One of these lies on each end of a servo motor's stator stack and keeps the coils off the iron. Datum: axis and stack face; angles from one tooth.
- Stack: bore 30 mm, twelve teeth 3.5 mm wide; slots from 16 to 24 mm along the teeth, mouths 2.2 mm
- Slot liners and wedges run through; the wedges' heads lie inside 17.1 mm
- Coils of 0.45 mm wire lie between 17.1 and 23.7 mm, ends 3.6 mm high, wound under tension
- 2.5 mm of creepage from coil to iron
- Housing bore: 53 mm at the front end; 54 mm at the rear, lined with 0.25 mm insulating tape round the pins
- Key screw at 90°, 3 mm wide, tip 26 mm from the axis while the insulator slides past it; then turned down to 25.7 mm, onto the stack
- At the rear, four solder pins, 1 mm over their knurled shanks, at radius 24.9 mm: 60°, 120°, 150°, 180°
- 220 V, class F
- 40,000 a year, the same piece at both ends

Wire tension and soldering heat call for a stiff, heat-resistant insulator: PBT with 30% glass, V0 (class F still to be proved), moulded in a two-plate mould that parts at the stack face.

The base repeats the stack's teeth and slots, so liners and wedges pass straight through. It is 2.5 mm thick, which gives the creepage. Its outside is 52.6 mm, to clear the 53 mm bore. Wire pulled tight over square edges can lose its enamel, so the base's edges round the slots have a radius of 0.5 mm, and cheeks and wall rise out of it.

The slot liners, 0.2 mm thick, end level with the base, and the wire would bend over their cut ends instead. Their designer is asked for a tab 0.5 mm long at both ends of each flank, from 17.1 to 23.6 mm along the tooth, to be folded over the radius before winding. Under the folded tab lie 0.8 mm of curve and 2.0 mm of flank, together 2.8 mm, so the creepage is kept.

A wall outside the coils rises to 6.5 mm, above the coils' 2.5 + 0.2 + 3.6 = 6.3 mm, with the folded liner under them. Its inner faces are flat and follow the coils. On each tooth tip a cheek of the same height ends at 17.05 mm and keeps turns out of the wedge's way.

Bosses 2.3 mm across hold the pins in 0.9 mm holes, 3 mm deep. The front piece has them too, unused, which saves a second mould. A 3.3 mm groove lets the key screw pass. Wall, cheeks and bosses have 0.5° of draft.

CAD program (CadQuery, mm):

```python
"""End insulator."""

from math import cos, radians, sin, tan
import cadquery as cq

FRAME = 60
SLOTS = 12
SLOT_PITCH = 360 / SLOTS
TOOTH_W, TOOTH_TIP, TOOTH_ROOT, SLOT_MOUTH, SLOT_R = 3.5, 16, 24, 2.2, 0.4
LOCK_SCREW_L = 4
LOCK_NOTCH_W = 3.3
LOCK_SUNK = 0.3
LOCK_FLOOR = FRAME / 2 - LOCK_SCREW_L - LOCK_SUNK
LINER_T = 0.2
LINER_PLAY = 0.02
LINED = LINER_T + LINER_PLAY
WEDGE_T = 0.8
WEDGE_PLAY = 0.04
INSULATOR_D, INSULATOR_BORE, INSULATOR_T, INSULATOR_H = 52.6, 30.2, 2.5, 6.5
INSULATOR_WALL_D, INSULATOR_WALL_GAP, INSULATOR_DRAFT = 52.2, 0.05, 0.5
INSULATOR_EDGE_R = 0.5  # spares the enamel of the wire, which is pulled tight over the base
PIN_HOLE = 0.9
PIN_DEPTH = 3
PIN_R = 24.9
PIN_BOSS_D = 2.3
PHASE_ANGLES, STAR_ANGLE = (120, 150, 180), 60  # the teeth that carry the pins U, V, W and the star point
COIL_FROM = TOOTH_TIP + LINED + WEDGE_T + 2 * WEDGE_PLAY


def lean(height, angle):
    """How far a wall of that height leans at that angle."""
    return height * tan(radians(angle))


def level(z):
    return cq.Workplane("XY", origin=(0, 0, z))


def level_down(z):
    """The plane at z, looking toward -Z."""
    return cq.Workplane(cq.Plane(origin=(0, 0, z), xDir=(1, 0, 0), normal=(0, 0, -1)))


def polar(radius, angle):
    return radius * cos(radians(angle)), radius * sin(radians(angle))


def all_round(body, start=0):
    """Copies of a body at every slot pitch, the first one turned by the start angle."""
    shape = body.val()
    return cq.Workplane("XY").polarArray(0, start, 360, SLOTS).eachpoint(lambda loc: shape.moved(loc))


def on_tooth(along, across, side):
    """A point of the slot on the X axis, given along and across the tooth on that side of it."""
    angle = radians(side * SLOT_PITCH / 2)
    return (
        along * cos(angle) + side * across * sin(angle),
        along * sin(angle) - side * across * cos(angle),
    )


def slot_wall(inset, lip):
    """Corners of the slot on the X axis, from under one tooth tip round to the other; inset moves them inward."""
    flank, tip, root = TOOTH_W / 2 + inset, TOOTH_TIP + inset, TOOTH_ROOT - inset
    half = [(tip, TOOTH_W / 2 + lip), (tip, flank), (root, flank)]
    return [*(on_tooth(*p, -1) for p in half), (root / cos(radians(SLOT_PITCH / 2)), 0), *(on_tooth(*p, 1) for p in half[::-1])]


def toothed_ring(outside, bore, thickness):
    """Yoke and teeth, with a tooth on the X axis."""
    wall = slot_wall(0, TOOTH_W / 2)
    profile = cq.Sketch().polygon([*wall, wall[0]]).vertices().fillet(SLOT_R)
    mouth = cq.Workplane("XY").center(TOOTH_TIP, 0).rect(2 * SLOT_MOUTH, SLOT_MOUTH).extrude(thickness)
    slot = cq.Workplane("XY").placeSketch(profile).extrude(thickness).union(mouth)
    ring = cq.Workplane("XY").circle(outside / 2).circle(bore / 2).extrude(thickness)
    return ring.cut(all_round(slot, SLOT_PITCH / 2))


def key_notch():
    """The groove that runs on the tip of the lock screw."""
    return (
        cq.Workplane("XY")
        .center(0, LOCK_FLOOR + LOCK_SCREW_L / 2)
        .rect(LOCK_NOTCH_W, LOCK_SCREW_L)
        .extrude(INSULATOR_H, taper=-INSULATOR_DRAFT)
    )


foot = INSULATOR_T - INSULATOR_EDGE_R  # wall, cheeks and bosses start below the rounded edges, so that none overhangs them
rise = INSULATOR_H - foot

# the wire bends over the long edges of the teeth; from them the radius runs on round each slot
insulator = (
    toothed_ring(INSULATOR_D, INSULATOR_BORE, INSULATOR_T)
    .faces(">Z")
    .edges("%LINE")
    .filter(lambda e: e.Length() > TOOTH_ROOT - TOOTH_TIP - 3 * SLOT_R)
    .fillet(INSULATOR_EDGE_R)
)

# a wall outside the coils, with a flat behind each tooth
room_r = (TOOTH_ROOT + INSULATOR_WALL_GAP + lean(rise, INSULATOR_DRAFT)) / cos(radians(SLOT_PITCH / 2))
room = (
    level_down(INSULATOR_H)
    .polyline([polar(room_r, (i + 0.5) * SLOT_PITCH) for i in range(SLOTS)])
    .close()
    .extrude(rise, taper=INSULATOR_DRAFT)
)
wall = level(foot).circle(INSULATOR_WALL_D / 2).extrude(rise, taper=INSULATOR_DRAFT).cut(room)
insulator = insulator.union(wall)

# a cheek on each tooth tip keeps the turns out of the wedge's way
cheek_profile = (
    cq.Sketch()
    .push([(COIL_FROM - INSULATOR_WALL_GAP - TOOTH_W / 2, 0)])
    .rect(TOOTH_W, TOOTH_W - 2 * INSULATOR_WALL_GAP)
    .reset()
    .circle(INSULATOR_BORE / 2 + INSULATOR_WALL_GAP, mode="s")
)
cheek = level(foot).placeSketch(cheek_profile).extrude(rise, taper=INSULATOR_DRAFT)
insulator = insulator.union(all_round(cheek))

# bosses for the solder pins
pins = [polar(PIN_R, angle) for angle in (*PHASE_ANGLES, STAR_ANGLE)]
bosses = level(foot).pushPoints(pins).circle(PIN_BOSS_D / 2).extrude(rise, taper=INSULATOR_DRAFT)
pin_holes = level(INSULATOR_H).pushPoints(pins).circle(PIN_HOLE / 2).extrude(-PIN_DEPTH)
insulator = insulator.union(bosses).cut(pin_holes).cut(key_notch())

result = insulator
```
